A sweeper's roller brush hangs on two swinging arms. This is the arm at the driven end; it carries the roller's bearing and its motor. All positions are from the swing axis, seen from the side.

- Swing axis: a steel hub with a 35.8 mm spigot, to be joined rigidly.
- Roller axis: 210 aft, 75 below. The shaft is 20 mm. Its flanged bearing has two M10 bolts 90 mm apart, on a line that rises 11° aft. They turn into weld nuts DIN 929 on the arm's inner face.
- Motor axis: 32 ahead, 87 above. It has a 60 mm pilot and four M6 screws on a 90 mm circle, at 45° to the chain's line.
- A chain of 9.525 mm pitch joins motor and roller, 48 mm outside the arm's middle. Its peak pull is 430 N. Wear must be taken up until two links can be removed.
- Two 18 mm guard posts with 7.8 mm spigots stand on the line between the axes, at 30% and 58% from the motor.
- Dust and water; 200 a year.

Since both motor and roller sit on this arm, one flat plate keeps the chain's length constant while the arm swings. At 200 a year a laser-cut plate needs no tool and places every hole in one cut. I take 6 mm S235 and powder coat it after welding.

The chain runs 48 mm outside the plate and bends it with 430 × 48 = 21 Nm. Between the two axes the plate is about 110 mm wide, which gives some 30 MPa.

Two links are 19 mm of chain, or 9.5 mm between the axes. The pilot hole and the four screw holes are therefore slots along the chain's line. They let the motor move 10 mm away from the roller and 2 mm towards it, which also helps when the chain is closed.

The hub's hole is 36 mm and the shaft's 24. The posts' spigots have 8.1 mm holes to be welded in. The bearing's bolt holes are 12.7 mm, because the weld nuts centre themselves in them by 12.5 mm collars. The usual 11 mm clearance hole for M10 would be 1.5 mm too small for these.

CAD program (build123d, mm):

```python
"""Drive arm."""

import math
from build123d import *

CLEAR = {3: 3.4, 4: 4.5, 5: 5.5, 6: 6.6, 8: 9, 10: 11}  # clearance holes; a hole at the screw's own size is tapped
ROLLER_AT = (-335, 130)
YOKE_SWING = 11
YOKE_AT, YOKE_Y, YOKE_T, ROLLER_MOTOR_AT, ROLLER_MOTOR_PCD = (-545, 205), 304, 6, (-577, 292), 90
FLANGE_PITCH = 90
WELD_NUT_HOLE = 12.7  # takes the 12.5 collar of a weld nut DIN 929 M10
GUARD_POSTS = (0.3, 0.58)
CHAIN_SETTING = (-2, 10)


def outline(points, grow=0):
    """A closed outline through (x, y) corners; a third number rounds that corner. grow moves the whole outline outward."""
    if sum(a[0] * b[1] - a[1] * b[0] for a, b in zip(points, points[1:] + points[:1])) < 0:
        points = points[::-1]
    bends = []
    for before, (x, y, *radius), after in zip(points[-1:] + points, points, points[1:] + points[:1]):
        a, b = (Vector(x, y) - Vector(before[:2])).normalized(), (Vector(after[:2]) - Vector(x, y)).normalized()
        corner, turn = Vector(x, y) + Vector((a + b).Y, -(a + b).X) * (grow / (1 + a.dot(b))), math.atan2(a.cross(b).Z, a.dot(b))
        cut = max(radius[0] + grow * math.copysign(1, turn), 0) * math.tan(abs(turn) / 2) if radius else 0
        bends.append((corner - a * cut, corner + b * cut, a))
    with BuildSketch() as sketch:
        with BuildLine():
            for (start, end, way), following in zip(bends, bends[1:] + bends[:1]):
                if (end - start).length > 1e-6:
                    TangentArc(start, end, tangent=way)
                if (following[0] - end).length > 1e-6:
                    Line(end, following[0])
        make_face()
    return sketch.sketch


def at(x, y, z, way=(0, 0, 1), turn=0):
    """A place whose z axis points along way."""
    way = Vector(way).normalized()
    across = Vector(0, 1, 0) if abs(way.X) > 0.7 else Vector(1, 0, 0)
    return Plane((x, y, z), across - way * across.dot(way), way).location * Rot(0, 0, turn)


def polar(radius, angle):
    return radius * math.cos(math.radians(angle)), radius * math.sin(math.radians(angle))


def ring(diameter, count, first=0):
    return [polar(diameter / 2, first + 360 * k / count) for k in range(count)]


def pierce(diameter, points):
    """Round holes in the sketch that is being drawn."""
    with Locations(list(points)):
        Circle(diameter / 2, mode=Mode.SUBTRACT)


def on_yoke(point):
    return point[0] - YOKE_AT[0], point[1] - YOKE_AT[1]


ROLLER_MOTOR = at(ROLLER_MOTOR_AT[0], YOKE_Y, ROLLER_MOTOR_AT[1], (0, 1, 0))
CHAIN_SPAN = math.dist(ROLLER_AT, ROLLER_MOTOR_AT)
CHAIN_SLOPE = math.degrees(math.atan2(ROLLER_MOTOR_AT[1] - ROLLER_AT[1], ROLLER_AT[0] - ROLLER_MOTOR_AT[0]))
CHAIN_LINE = ROLLER_MOTOR * Pos(0, 0, -YOKE_Y) * Rot(0, 0, CHAIN_SLOPE)
GUARD_POST_PLACES = [CHAIN_LINE * Pos(share * CHAIN_SPAN, 0, YOKE_Y + YOKE_T) for share in GUARD_POSTS]
MOTOR_HOLES = ring(ROLLER_MOTOR_PCD, 4, 45 + CHAIN_SLOPE)
MIDDLE = [(0, 0)]


def yoke_holes():
    x, z = on_yoke(ROLLER_AT)
    pierce(36, [(0, 0)])
    pierce(24, [(x, z)])
    pierce(WELD_NUT_HOLE, [(x + u, z + v) for u, v in ring(FLANGE_PITCH, 2, YOKE_SWING)])


(x, z), (mx, mz) = on_yoke(ROLLER_AT), on_yoke(ROLLER_MOTOR_AT)
shape = outline([(-35, -25, 25), (x - 50, z - 34, 20), (x + 64, z - 26, 20), (x + 64, z + 35, 20), (60, 66, 60), (mx + 52, mz + 64, 40), (mx - 68, mz + 64, 40), (mx - 68, mz - 47, 40)])
with BuildPart() as arm:
    with BuildSketch():
        add(shape)
        yoke_holes()
        with Locations(Vector(mx, mz) - Vector(polar(sum(CHAIN_SETTING) / 2, -CHAIN_SLOPE))):
            for width, points in ((60.4, MIDDLE), (CLEAR[6], [(u, -v) for u, v in MOTOR_HOLES])):
                with Locations(points):
                    SlotCenterToCenter(CHAIN_SETTING[1] - CHAIN_SETTING[0], width, rotation=-CHAIN_SLOPE, mode=Mode.SUBTRACT)
        pierce(8.1, [on_yoke((post.position.X, post.position.Z)) for post in GUARD_POST_PLACES])
    extrude(amount=YOKE_T)

result = arm.part
```
